Two tiny microswitches sense a 2 mm pin that moves only 0.8 mm each way. Castings vary more than that allows, so each switch needs a carrier that lets the fitter set its trip point and lock it.

The carrier is held up against a flat machined pad by two M3 screws from below, with 7 mm washers; the pad's threads can go where you like. The switch hangs under the carrier. Its body is 12.8 mm long, 6.5 wide and 5.8 high, with two holes for M2 x 8 screws, 6.5 mm apart along its length.

With the switch nominally set, the line through those two holes passes 7 mm from the pin's axis. The pin comes down past the carrier, so stay more than 1.8 mm from its middle position's axis at every setting. Adjustment is towards and away from the pin, at least 0.5 mm each way. Forces are a few newtons. Dry, inside the case. 1,000 a year.

Adjustment in one direction only suggests a small flat plate with two parallel slots. It is laser-cut from 5052 aluminium sheet, 29 x 8.6 mm, and tapped for the switch.

The slots are 3.4 mm wide with 1.2 mm between their end centres. With the M3 screws' own play that gives 0.8 mm each way. They lie 21 mm apart, so the 7 mm washers clear the ends of the switch by 0.6 mm and the screws can be turned with the switch in place.

Two M2 threads sit midway, 6.5 mm apart. An M2 x 8 screw has 2.2 mm left after the 5.8 mm switch. In a plate 3 mm thick it gets that full length of thread and cannot touch the pad.

At 8.6 mm wide, the plate keeps 2 mm of metal beyond each slot's end, and its edge is 2.7 mm from the pin's axis at the nominal setting and 1.9 mm at the nearest.

The part in CadQuery (millimetres):

```python
"""Switch plate."""

import cadquery as cq

SWITCH_PITCH = 6.5
SETTER = (29, 8.6)
SETTER_T = 3
SETTER_PITCH = 21
SETTER_TRAVEL = 1.2


def setter_blank():
    return (
        cq.Workplane("XY")
        .box(*SETTER, SETTER_T, centered=(True, True, False))
        .edges("|Z")
        .fillet(1)
        .faces(">Z")
        .workplane(origin=(0, 0, 0))
        .rarray(SETTER_PITCH, 1, 2, 1)
        .slot2D(SETTER_TRAVEL + 3.4, 3.4, 90)
        .cutThruAll()
    )


setter = (
    setter_blank()
    .faces(">Z")
    .workplane(origin=(0, 0, 0))
    .rarray(SWITCH_PITCH, 1, 2, 1)
    .hole(2)
)

result = setter
```
